- The input gear of a planetary reducer, fixed on a servo motor's shaft.
- Shaft seat: 14.98 mm, from a shoulder at 0 to a circlip at 18 mm. A 5 × 5 × 16 key stands 2 mm out of it.
- Three planets of 24 teeth, module 1.25, pressure angle 20°, run 30 mm from the axis. They are 12 mm wide and lie from 5 to 17 mm.
- Torque 13 Nm, 32.5 Nm at peak, shared by the planets; 2,800 rpm, either way, in grease.
- It must come off the shaft for replacement.
- One per drive, 300 drives a year.

With planets of 24 teeth at 30 mm, the sun also has 24 teeth: 1.25 × 48 / 2 = 30 mm. The teeth run from 4 to 18 mm, 1 mm past the planets on each side, so small errors in position do not shorten the contact.

A plain hub 24 mm across fills the space to the shaft's shoulder. It is smaller than the 26.9 mm tooth root, so the hob runs out over it freely.

The 15 mm bore slides on the seat, and the key takes the torque. The keyway is 2.3 mm deep with 0.5 mm corner radii, since sharp corners could crack in hardening. It leaves 3.4 mm under the tooth roots and 2 mm in the hub, the gear's thinnest place. At peak the roots see 722 / (12 × 1.25 × 0.337) = 143 MPa. The gear is 16MnCr5, turned from bar, hobbed, hardened and ground.

The part in CadQuery (millimetres):

```python
"""Sun gear."""

import math
import cadquery as cq

PRESSURE_ANGLE = 20
PLANET_MODULE = 1.25
SUN_TEETH = 24
BACKLASH = 0.08  # of the module


def polar(radius, angle, centre=(0, 0)):
    return centre[0] + radius * math.cos(math.radians(angle)), centre[1] + radius * math.sin(math.radians(angle))


EDGE = 0.5
SUN_KEY = (5, 5, 16, 3, 2.3)
KEYWAY_RADIUS = 0.5
PLANETS_AT, PLANET_WIDTH = 5, 12
SUN_SEAT_D = 15
SUN_HUB_D = 24


def tooth_line(module, teeth, tip, root, thinned):
    """Involute teeth all round, the first centred on +X: the points of each rising flank, then of each falling one."""
    pitch_r, angle = module * teeth / 2, math.radians(PRESSURE_ANGLE)
    base_r = pitch_r * math.cos(angle)

    def half(radius):
        local = math.acos(min(base_r / radius, 1))
        return math.degrees((math.pi * module / 2 - thinned) / (2 * pitch_r) + math.tan(angle) - angle - math.tan(local) + local)

    radii = [pitch_r - root * module + (root + tip) * module * k / 5 for k in range(6)]
    return [([polar(r, 360 * k / teeth - half(r)) for r in radii], [polar(r, 360 * k / teeth + half(r)) for r in radii[::-1]]) for k in range(teeth)]


def toothed(flanks, width):
    pitch = 360 / len(flanks)
    outline = cq.Workplane("XY").moveTo(*flanks[0][0][0])
    for k, ((rising, falling), (following, _)) in enumerate(zip(flanks, flanks[1:] + flanks[:1])):
        tip_r, root_r = math.hypot(*falling[0]), math.hypot(*following[0])
        outline = (
            outline.spline(rising[1:], includeCurrent=True)
            .threePointArc(polar(tip_r, k * pitch), falling[0])
            .spline(falling[1:], includeCurrent=True)
            .threePointArc(polar(root_r, (k + 0.5) * pitch), following[0])
        )
    return outline.close().extrude(width)


def tip_d(module, teeth):
    return module * (teeth + 2)


def keyway(d, width, depth, length, radius):
    return (
        cq.Workplane("XY")
        .box(d / 2 + depth, width, length, centered=(False, True, False))
        .edges("|Z and >X")
        .fillet(radius)
    )


SUN_TEETH_AT, SUN_END = PLANETS_AT - 1, PLANETS_AT + PLANET_WIDTH + 1

hole_r, hub_r, tip_r = SUN_SEAT_D / 2, SUN_HUB_D / 2, tip_d(PLANET_MODULE, SUN_TEETH) / 2
blank = (
    cq.Workplane("XZ")
    .polyline([
        (hole_r + EDGE, 0),
        (hub_r - EDGE, 0),
        (hub_r, EDGE),
        (hub_r, SUN_TEETH_AT),
        (tip_r - EDGE, SUN_TEETH_AT),
        (tip_r, SUN_TEETH_AT + EDGE),
        (tip_r, SUN_END - EDGE),
        (tip_r - EDGE, SUN_END),
        (hole_r + EDGE, SUN_END),
        (hole_r, SUN_END - EDGE),
        (hole_r, EDGE),
    ])
    .close()
    .revolve(360, (0, 0, 0), (0, 1, 0))
)

flanks = tooth_line(PLANET_MODULE, SUN_TEETH, 1.1, 1.25, BACKLASH * PLANET_MODULE)
result = (
    blank
    .intersect(toothed(flanks, SUN_END))
    .cut(keyway(SUN_SEAT_D, SUN_KEY[0], SUN_KEY[4], SUN_END, KEYWAY_RADIUS))
)
```
